A robot's round floor plate, 1,500 mm across and 39.5 mm thick in mild steel, is too wide for the cutting table, so its middle ends at a straight, square-cut edge 615 mm either side of the centre. This piece completes the disc on one side and is joined to that edge for good. Measured from the disc's centre, with y square to the seam, it takes two M20 anchors at x = ±136, y = 682 mm and an M16 jacking screw at x = −276, y = 665 mm. In a crash each anchor holds it down with 7 kN while the middle lifts. The top must end up flat, as it is ground with the middle. 800 are needed a year.

Only the joint is open here, as the disc sets the outline: 135 mm deep and 859 mm along the seam. I take the same S235 as the middle, because it welds readily, and flame-cut it.

The top edge of the seam gets an 8 mm bevel at 45°. It lets the weld sink below the surface, so grinding the top doesn't remove the joint. The two anchors bend the seam with 2 × 7 kN × 67 mm = 0.94 kN m. An 8 mm deep weld over 859 mm has a section modulus of 9,160 mm³, so it sees about 100 MPa, and only in a crash.

The two 22 mm anchor holes and the M16 thread are made after welding, together with those of the middle. One segment, turned round, serves both sides.

The model, in OpenSCAD:

```openscad
// Floor segment.

$fn = 96;

ANCHOR_CLEAR = 22;  // M20
JACK_THREAD = 16;
PLATE_D = 1500;
PLATE_T = 39.5;  // 40 plate, ground flat on top
PLATE_SEAM = 615;  // the cutting table is 1,250 wide, so two segments are welded on, well outside the robot's seat
WELD_BEVEL = 8;
ANCHOR_R = 695;
ANCHORS = 16;
JACK_R = 720;
eps = 0.01;

// Spots on a pitch circle, those beyond the seam only.
module ring(radius, count, start = 0) {
    for (k = [0 : count - 1]) {
        angle = start + k * 360 / count;
        if (radius * sin(angle) > PLATE_SEAM)
            translate([radius * cos(angle), radius * sin(angle)])
                children();
    }
}

module floor_strip() {
    linear_extrude(PLATE_T)
        difference() {
            intersection() {
                circle(d = PLATE_D, $fn = 720);
                translate([-PLATE_D, PLATE_SEAM])
                    square([2 * PLATE_D, PLATE_D - PLATE_SEAM]);
            }
            ring(ANCHOR_R, ANCHORS, 180 / ANCHORS)
                circle(d = ANCHOR_CLEAR);
            ring(JACK_R, 4, 22.5)
                circle(d = JACK_THREAD);
        }
}

module weld_bevel() {
    rotate([90, 0, 90])
        linear_extrude(PLATE_D, center = true)
            polygon([
                [PLATE_SEAM - eps, PLATE_T - WELD_BEVEL - eps],
                [PLATE_SEAM + WELD_BEVEL + eps, PLATE_T + eps],
                [PLATE_SEAM - eps, PLATE_T + eps]
            ]);
}

difference() {
    floor_strip();
    weld_bevel();
}
```
